Cups and bottles stand on this piece above a drip tray, and splashes must drain through it. It lifts out for washing.

Measure from the middle of the tray's outer front edge. The tray's inside is 128 mm wide and runs from 2.5 to 101.5 mm back, with corner radii of 12.5 mm in front and 32.5 mm behind. Supports end 3 mm below the tray's rim: two posts 15.5 mm each side of the middle, 46 mm back; one rib on each side wall, also 46 mm back and reaching 5 mm in; and ribs on the front and rear walls, 15.5 mm each side of the middle. The surface should be flush with the rim.

The heaviest thing is a full 1 kg bottle with a base at least 60 mm across. Spouts are 58 mm back, 24 mm each side. Water may be at 90 °C. We need 20,000 a year.

Flush with the rim means 3 mm thick, so I mould the whole grid from 3 × 3 mm ABS bars. Two bars run front to back 15.5 mm from the middle, and cross bars lie 24, 35 and 46 mm back. The long bars and the rearmost cross bar land on the tray's posts and ribs.

Four nested U-shaped bars fill the rest. They are spaced 9.5 mm across and 10 mm deep, which leaves gaps of 6.5 to 7 mm for water along their straight runs, and of about 5.4 to 14 mm at their rounded corners. If the bottle's whole 10 N fell on one cross bar between post and side rib, 45 mm apart, it would see 10 × 45 / 4 / 4.5 = 25 MPa, and cool ABS yields at about 42. The U bars' front ends overhang the first cross bar by about 20 mm and are weaker, but a 60 mm base spreads over several bars.

The outline follows the tray's inside with 0.4 mm to spare all round, so it drops in and lifts out freely.

CAD program (FreeCAD, mm):

```python
"""Grid. The origin is the middle of the tray's outline, 52 mm behind its outer front edge, at the grid's underside; +Y is to the back."""

import FreeCAD as App
import Part
from FreeCAD import Vector

TRAY_W = 133
TRAY_D = 104
TRAY_R = (15, 35)
TRAY_WALL = 2.5
BAR, SPINE_X, CROSS_BARS = 3, 15.5, (24, 35, 46)  # grid bars, from the tray's front
U_BARS = ((27, 58, 11), (36.5, 68, 24), (46, 78, 16), (55.5, 88, 16))  # half width, reach, corner radius


def round_corners(block, y, radius):
    edges = [
        e
        for e in block.Edges
        if all(abs(v.Y - y) < 1e-6 for v in e.Vertexes)
        and abs(e.Vertexes[0].X - e.Vertexes[1].X) < 1e-6
    ]
    return block.makeFillet(radius, edges)


def tray_outline(inset=0):
    width = TRAY_W - 2 * inset
    depth = TRAY_D - 2 * inset
    block = Part.makeBox(width, depth, BAR, Vector(-width / 2, -depth / 2, 0))
    block = round_corners(block, depth / 2, TRAY_R[1] - inset)
    return round_corners(block, -depth / 2, TRAY_R[0] - inset)


def u_block(half, reach, radius, edge):
    block = Part.makeBox(2 * (half + edge), reach + edge, BAR, Vector(-half - edge, front, 0))
    return round_corners(block, front + reach + edge, radius + edge)


front = -TRAY_D / 2
bars = [Part.makeBox(BAR, TRAY_D, BAR, Vector(x - BAR / 2, front, 0)) for x in (-SPINE_X, SPINE_X)]
for reach, length in zip(CROSS_BARS, (TRAY_W, 2 * SPINE_X, TRAY_W)):
    bars.append(Part.makeBox(length, BAR, BAR, Vector(-length / 2, front + reach - BAR / 2, 0)))
for half, reach, radius in U_BARS:
    outer = u_block(half, reach, radius, BAR / 2)
    inner = u_block(half, reach, radius, -BAR / 2)
    bars.append(outer.cut(inner))
grid = bars[0].multiFuse(bars[1:])
grid = grid.common(tray_outline(TRAY_WALL + 0.4)).removeSplitter()

result = grid
Part.show(result)
```
